A spring throws a 6 kV switch open and shut, and a rubber buffer on a fixed post ends each throw. This is the post; 240 are needed a year. Distances are from the cubicle's front face.

- Seat: a 2 mm front sheet with an 11 mm hole, and behind it a 12 mm steel plate tapped M10. Only the front is accessible.
- Buffer: polyurethane sleeve, bore 20, outside 46, length 30. It must not come off.
- The crank strikes it 25 in front with about 15 J. The buffer gives some 6 mm, so the mean force is 2.5 kN; allow 5 kN at the peak, to be tested.
- The hand lever leans on it 3.5 in front, with 250 x 350 / 92 = 950 N.
- With the switch open, the coils of the drive spring cross over the post, 35.5 in front.

The blow of 5 kN acts 25 mm out, so the post's foot sees 125 N m. On the 20 mm body that is 159 MPa. The M10 thread could never bear it in bending, so the post is drawn tight on its shoulder and the moment goes through that face.

To keep the post from tipping, the thread must pull with at least 125 / 0.010 = 12.5 kN. In the 8 mm relief behind the thread this is 249 MPa, more than mild steel yields at. Hence tempered 42CrMo4, turned from bar and threaded in the same chucking.

The head is a flat disc, 36 x 4 mm. It laps the buffer by 8 mm all round and ends 34 mm out, 1.5 short of the spring. An ordinary M10 hexagon, 6.4 high, would touch the coils. Two 4 mm holes, 26 apart, take a pin spanner instead, and lie just outside the body.

The part in FreeCAD (millimetres):

```python
"""Switch stop. Carries the buffer under its head. A pin spanner draws it tight on its shoulder."""

import FreeCAD as App
import Part
from FreeCAD import Vector


def about(size, middle=0):
    """The two ends of a size that is centred on middle."""
    return middle - size / 2, middle + size / 2


POST_D = 20
POST_THREAD = 10
POST_SCREW_L = 15
POST_RELIEF = 2.5
STOP_BUFFER, STOP_HEAD, SPANNER_HOLE, SPANNER_PITCH = (46, 30), (36, 4), 4, 26  # diameter and length; the buffer gives about 6 as it takes up the throw
Z = Vector(0, 0, 1)


def drill(shape, d, points, way, depth):
    return shape.cut([Part.makeCylinder(d / 2, depth, p, way) for p in points])


def turned(*points):
    """Revolves an outline of (radius, z) about Z."""
    corners = [Vector(r, 0, z) for r, z in points]
    face = Part.Face(Part.makePolygon(corners + corners[:1]))
    return face.revolve(Vector(0, 0, 0), Z, 360)


def post_screw():
    r = POST_THREAD / 2
    return (0, -POST_SCREW_L), (r - 1, -POST_SCREW_L), (r, 1 - POST_SCREW_L), (r, -POST_RELIEF), (r - 1, -POST_RELIEF), (r - 1, 0), (POST_D / 2, 0)


under, (head, high) = STOP_BUFFER[1], STOP_HEAD
post = turned(*post_screw(), (POST_D / 2, under), (head / 2, under), (head / 2, under + high), (0, under + high))
post = drill(post, SPANNER_HOLE, [Vector(x, 0, under) for x in about(SPANNER_PITCH)], Z, high)

result = post
Part.show(result)
```
